- Wipes dust from a steel guide rail and leaves a film of oil on its running ways.
- Two identical pieces lie face to face in a gap of 5 mm, at each of four corners of the carriage: 4,000 a year.
- Datum: the axis of the screw that passes through both. Round it sits a steel ring, 6 mm outside and 5 mm long, which takes the clamping force.
- Rail flank: 7 mm from the axis. Its groove is 10 mm high at the mouth, 4.4 mm at the floor and 2.8 mm deep, with 45° ways, centred on the axis.
- Carriage underside: 8 mm above the axis, with a 2 mm oil hole that opens over the joint between the two pieces.
- A stop lies 6.1 mm behind the axis.
- It must stay in touch with the ways as it wears.

To hold oil and follow the ways as it wears, the wiper has to be soft and porous, so it is felt. A steel-rule die cuts the outline and the 6 mm hole from strip in one stroke, a cheap tool for 4,000 pieces.

Each piece is 3 mm thick. Two make 6 mm in a 5 mm gap, so they are squeezed together and cannot flutter, while the ring stops the screw from crushing them.

The front edge has a tongue shaped like the groove but 0.3 mm larger all along, which presses it on the flank and both ways. The upper edge reaches 8 mm above the screw and meets the carriage's underside. Oil from the hole there soaks straight into the joint between the pieces. The back edge stands 6 mm behind the screw, just short of the stop.

The part in build123d (millimetres):

```python
"""Wiper felt."""

import math
from build123d import *

RAIL_W = 66
WAY_Z, WAY_MOUTH, WAY_DEPTH = 18.5, 10, 2.8  # flank groove with two ways at 45 degrees
WAY_FLOOR = WAY_MOUTH - 2 * WAY_DEPTH
UNDER = 26.5
ROLLER_Y = 40
WIPER_H = 12
WIPER_BACK = 6
FELT_T = 3
FELT_PRESS = 0.3
RING_D = 6


def wiper_outline(gap, top=WIPER_H / 2):
    """About its screw; the tongue points to -x, into the rail's groove."""
    side = RAIL_W / 2 - ROLLER_Y + gap
    shift = gap * (math.sqrt(2) - 1)
    tongue = [(side, WAY_MOUTH / 2 - shift), (side - WAY_DEPTH, WAY_FLOOR / 2 - shift)]
    return [(WIPER_BACK, top), (side, top), *tongue, *[(x, -y) for x, y in reversed(tongue)], (side, -WIPER_H / 2), (WIPER_BACK, -WIPER_H / 2)]


FELT_OUTLINE = wiper_outline(-FELT_PRESS, UNDER - WAY_Z)  # up to the carriage's oil hole

with BuildPart() as felt:
    with BuildSketch():
        Polygon(*FELT_OUTLINE, align=None)
        Circle(RING_D / 2, mode=Mode.SUBTRACT)
    extrude(amount=FELT_T / 2, both=True)

result = felt.part
```
